We need a removable cover for the right flank of a floor-cleaning machine, over the water pump and filter. Measure x outward from the centreline, y rearward from the drive axle and z up from the floor.

The skin continues a sphere of radius 8,000 whose outermost point is x = 424, y = 130, z = −160. Neighbours: the hood's edge in front, from (y −152, z 192) to (−137, 384); a base band below, top at z = 189; a water tank above, whose edge runs through (−133, 388), (60, 412), (130, 412), (262, 368) and (503, 368), and whose leg stands behind at y = 503. Corners there are rounded. The front bumper's end stands outside the panel's lower front corner: it reaches back to y = −112, its top falls from z = 219 at y = −150 to z = 201 at its end, and its inner edge lies at x = 418 to 420.

Two steel posts with M6 threads end at x = 398, at (20, 318) and (367, 318). Plumbing, cables and the drive wheel behind the panel stay inside x = 350. Expect splashes, detergent and knocks from trolleys. 400 a year.

The panel is a shallow tray of 3 mm ABS, vacuum formed, since 400 a year would not carry an injection mould of this size. Its face follows the given sphere. The sides run back to a trimmed rim at x = 378, with 3 degrees of draft so that it leaves the tool and 9 mm rounds on the outer edge. That rim makes the thin skin stiff.

The outline keeps 4 mm from the tank and 2 to 3 mm from the hood and base band, so the panel comes off without moving them. The bumper's end laps 38 mm over the lower front corner, about 8 mm outside the skin. So the panel's rear end is swung out first, and the panel is then drawn back from behind the bumper.

The skin is curved and lies 5 to 8 mm outside the screw seats. So each fastener has a conical dimple with a flat floor 20 mm across at x = 401. Its inner face lands on the post at 398, and the screw pulls square. The holes are 6.6 mm. They are drilled in a jig after trimming.

CAD program (build123d, mm):

```python
"""Side panel right. It is drawn on the left and mirrored at the end, so that outward is -x in the result; y and z are as in the brief."""

import math
from build123d import *

FLANK_R, FLANK_X, FLANK_Y, FLANK_Z = 8000, 424, 130, -160  # each flank is part of one sphere: its radius and its outermost point
COVER_WALL, COVER_EDGE, COVER_DRAFT = 3, 9, 3
PANEL_SIDE = [(-150, 192, 14), (499, 192, 14), (499, 364, 16), (261, 364, 154), (129, 408, 146), (60, 408, 146), (-134, 384, 14)]
PANEL_RIM, PANEL_SEAT_X, PANEL_SCREWS, ELBOW_AT = 378, 401, [(20, 318), (367, 318)], (118, 340)


def outline(corners, inset=0.0):
    """A face through corners (u, v) or (u, v, radius), moved inward by inset."""
    spots = [Vector(c[0], c[1]) for c in corners]
    hand = math.copysign(1, sum(a.cross(b).Z for a, b in zip(spots, spots[1:] + spots[:1])))
    ends = []
    for k, corner in enumerate(corners):
        come, go = (spots[k] - spots[k - 1]).normalized(), (spots[(k + 1) % len(spots)] - spots[k]).normalized()
        turn = math.atan2(come.cross(go).Z, come.dot(go))
        left = (Vector(-come.Y - go.Y, come.X + go.X)).normalized()
        tip = spots[k] + left * (hand * inset / math.cos(turn / 2))
        radius = corner[2] - inset * hand * math.copysign(1, turn) if len(corner) > 2 else 0
        back = radius * math.tan(abs(turn) / 2)
        ends.append((tip - come * back, tip + left * math.copysign(radius / math.cos(turn / 2) - radius, turn), tip + go * back) if radius > 0 else (tip,))
    edges = []
    for here, there in zip(ends, ends[1:] + ends[:1]):
        if len(here) == 3:
            edges.append(Edge.make_three_point_arc(*here))
        if (there[0] - here[-1]).length > 1e-4:
            edges.append(Edge.make_line(here[-1], there[0]))
    face = Face(Wire(edges))
    return face if face.normal_at().Z > 0 else -face


def facing(origin, normal):
    """A plane on a surface: z along the normal, x level."""
    normal = Vector(normal).normalized()
    return Plane(origin, Vector(0, 0, 1).cross(normal) if abs(normal.Z) < 0.999 else (1, 0, 0), normal)


def drill(seats, d, depth, above=5):
    """Holes square to the given planes."""
    for seat in seats:
        add(Solid.make_cylinder(d / 2, depth + above, seat.offset(-depth)), mode=Mode.SUBTRACT)


def flank_x(y, z):
    return FLANK_X - FLANK_R + math.sqrt(FLANK_R**2 - (y - FLANK_Y) ** 2 - (z - FLANK_Z) ** 2)


FLANK_CENTRE = Vector(FLANK_X - FLANK_R, FLANK_Y, FLANK_Z)


def flank_seat(y, z, out=0.0):
    spot = Vector(flank_x(y, z), y, z)
    return facing(spot, spot - FLANK_CENTRE).offset(out)


def flank_ball(inset=0.0):
    return Pos(FLANK_CENTRE) * Rot(0, 0, 180) * Solid.make_sphere(FLANK_R - inset)


def tray_sides(side_view, rim, inset):
    """The drafted sides of a formed cover that is pulled along X; the side view holds at its rim."""
    lean = math.tan(math.radians(COVER_DRAFT))
    return loft([Plane.YZ.offset(rim + up) * outline(side_view, inset + up * lean) for up in (-15, 50)], ruled=True, mode=Mode.PRIVATE)


def side_panel_body(inset=0.0):
    with BuildPart() as body:
        add(tray_sides(PANEL_SIDE, PANEL_RIM, inset))
        add(flank_ball(inset), mode=Mode.INTERSECT)
        fillet(body.faces().filter_by(GeomType.SPHERE)[0].edges(), COVER_EDGE - inset)
        for y, z in PANEL_SCREWS:  # dimples for the fasteners
            add(Solid.make_cone(10 + 0.41 * inset, 25 + 0.41 * inset, 15, facing((PANEL_SEAT_X - inset, y, z), (1, 0, 0))), mode=Mode.SUBTRACT)
    return body.part


def side_panel_holes(side):
    return [(6.6, [facing((PANEL_SEAT_X, y, z), (1, 0, 0)) for y, z in PANEL_SCREWS]), (16, [flank_seat(*ELBOW_AT)] if side > 0 else [])]


side = -1

with BuildPart() as panel:
    add(side_panel_body())
    add(side_panel_body(COVER_WALL), mode=Mode.SUBTRACT)
    split(bisect_by=Plane.YZ.offset(PANEL_RIM))
    for d, seats in side_panel_holes(side):
        drill(seats, d, COVER_WALL + 2, 1)
    if side < 0:
        mirror(about=Plane.YZ, mode=Mode.REPLACE)

result = panel.part
```
